- A sweeping roller, 170 across and 400 long, turns in a chamber and throws litter up and back. This part closes the chamber's front down to the floor, yet lets litter in from ahead at up to 1.2 m/s.
- It goes on the front face of a vertical wall whose lower edge is 60 above the floor. The roller's axis is 94 behind that face and 85 up.
- The wall has four M4 nuts, 72 above the floor, at 70 and 185 each side of the middle. A steel strip 18 high clamps the part.
- The chamber's side walls are 494 apart.
- The floor edge wears; 4 mm of wear must be made up without a new part.
- Grit, dust and small sills.
- 1,000 a year.

Litter has to push this flap aside by its own weight, so it must be soft. I take natural rubber only 1 mm thick, uncut along its floor edge, so no slits let sand back out.

A flap that hangs straight down would sweep litter along ahead of it. Mine turns rearward near the floor in a 16 mm radius, and the last stretch lies 80 degrees from the vertical. That lip trails: litter from ahead lifts it, and what the roller throws forward runs up the curve.

It is 480 long, which leaves 7 at each side wall. The four holes are slots, 4.5 wide and 8.5 high, so the flap can be let down by 4 as it wears. Cured rubber springs back from a bend, so the lip can't be set to its curve afterwards: the flap is compression-moulded and cured in its curved shape, and a steel-rule die then cuts the slots in its flat part.

The model, in CadQuery:

```python
"""Front flap. Its thin lip trails on the floor: litter lifts it from ahead, and what the roller throws runs up it.
The origin is the middle of the row of screws, 72 above the floor, on the wall's front face; y points up and z ahead."""

import math
import cadquery as cq

sin, cos, tan = (lambda angle, f=f: f(math.radians(angle)) for f in (math.sin, math.cos, math.tan))
PLATE = 3
CHEEK_Y = 250
FLAP_SCREW_Y = (-185, -70, 70, 185)
FLAP_WEAR = 4
FLAP_LIP, FLAP_BEND, FLAP_R = 20, 80, 16  # the front flap trails
FLAP_T, FLAP_GAP, FLAP_Z = 1, 0.2, 72  # thickness, and the heights of edge and screws


def polar(r, angle, about=(0, 0)):
    return about[0] + r * cos(angle), about[1] + r * sin(angle)


CHEEK_IN = CHEEK_Y - PLATE
CROSS_FLAP = 2 * CHEEK_IN - 14

knee = (FLAP_GAP + FLAP_T + FLAP_LIP * cos(FLAP_BEND) - FLAP_Z, 0)
lip = polar(FLAP_LIP, 180 + FLAP_BEND, knee)
bend = (knee[0] + FLAP_R * tan(FLAP_BEND / 2), -FLAP_R)
outer = FLAP_R + FLAP_T

flap = (
    cq.Workplane("YZ")
    .moveTo(*lip)
    .lineTo(*polar(FLAP_R, 90 + FLAP_BEND, bend))
    .threePointArc(polar(FLAP_R, 90 + FLAP_BEND / 2, bend), polar(FLAP_R, 90, bend))
    .lineTo(10, 0)
    .lineTo(10, FLAP_T)
    .lineTo(*polar(outer, 90, bend))
    .threePointArc(polar(outer, 90 + FLAP_BEND / 2, bend), polar(outer, 90 + FLAP_BEND, bend))
    .lineTo(*polar(FLAP_T, 90 + FLAP_BEND, lip))
    .close()
    .extrude(CROSS_FLAP / 2, both=True)
)

# They let a flap down as it wears.
flap_slots = (
    cq.Workplane("XY")
    .pushPoints([(y, FLAP_WEAR / 2) for y in FLAP_SCREW_Y])
    .rect(4.5, 4.5 + FLAP_WEAR)
    .extrude(FLAP_T)
    .edges("|Z")
    .fillet(2)
)

result = flap.cut(flap_slots)
```
